- Job: join two neighbouring poles of a fuse disconnector, side face to side face, at three places, and keep them in line.
- Both faces have the same socket, opposite each other. Measured from the face: a round recess Ø7.5, 1.8 deep; then a slot 5.2 x 4.2 that ends 4 below the face and opens into free space, at least 1.5 deep.
- The faces must touch when joined.
- Pushed in by hand or a simple press, once, without tools from the far side.
- Insulating; 500 V between the poles.
- 300,000 a year.

The joint is hidden once it is made, so it has to hold by itself: a symmetrical snap part, moulded in unfilled PA6, which bends far enough and insulates.

Two jobs are kept apart. A Ø7.3 collar, 1.2 mm thick, lies half in each round recess and takes the sideways load. A pair of prongs at each end only keeps the poles from parting. Each prong has a 0.4 mm barb that catches 4.05 mm from the middle, just behind the 4 mm wall, so the faces stay together with 0.1 mm of play.

Going through the slot, a prong bends in by 0.35 mm. It is 0.9 mm thick and free over 3.6 mm, so the strain is 3 x 0.9 x 0.35/(2 x 3.6²) = 3.6%, high but suffered only once. A web 3.5 mm long between the prongs bottoms in the two recesses and stops the part from going too far into one pole.

The model, in build123d:

```python
"""Pole connector. A collar whose web bottoms in the sockets of two poles, with a pair of barbed prongs in each"""

from build123d import *

SOCKET_D, SOCKET_DEPTH, SOCKET_HOLE, SOCKET_WALL = 7.5, 1.8, (5.2, 4.2), 4


def shape(*points):
    """A polygon with its corners rounded."""
    with BuildSketch() as s:
        Polygon(*[p[:2] for p in points], align=None)
        for p in points:
            if len(p) == 3:
                fillet(s.vertices().sort_by_distance((*p[:2], 0))[0], p[2])
    return s.sketch


y, catch = SOCKET_HOLE[0] / 2 - 0.05, SOCKET_WALL + 0.05
with BuildPart() as p:
    with BuildSketch():
        add(shape((0, y - 0.9), (catch + 1.3, y - 0.8), (catch + 1.3, y - 0.2), (catch + 0.3, y + 0.4), (catch, y + 0.4), (catch, y), (0, y)))
        mirror(about=Plane.YZ)
        mirror(about=Plane.XZ)
    extrude(amount=SOCKET_HOLE[1] / 2 - 0.1, both=True)
    Cylinder(SOCKET_D / 2 - 0.1, 1.2, rotation=(0, 90, 0))
    Box(2 * SOCKET_DEPTH - 0.1, 1.3, 6)

result = p.part
```
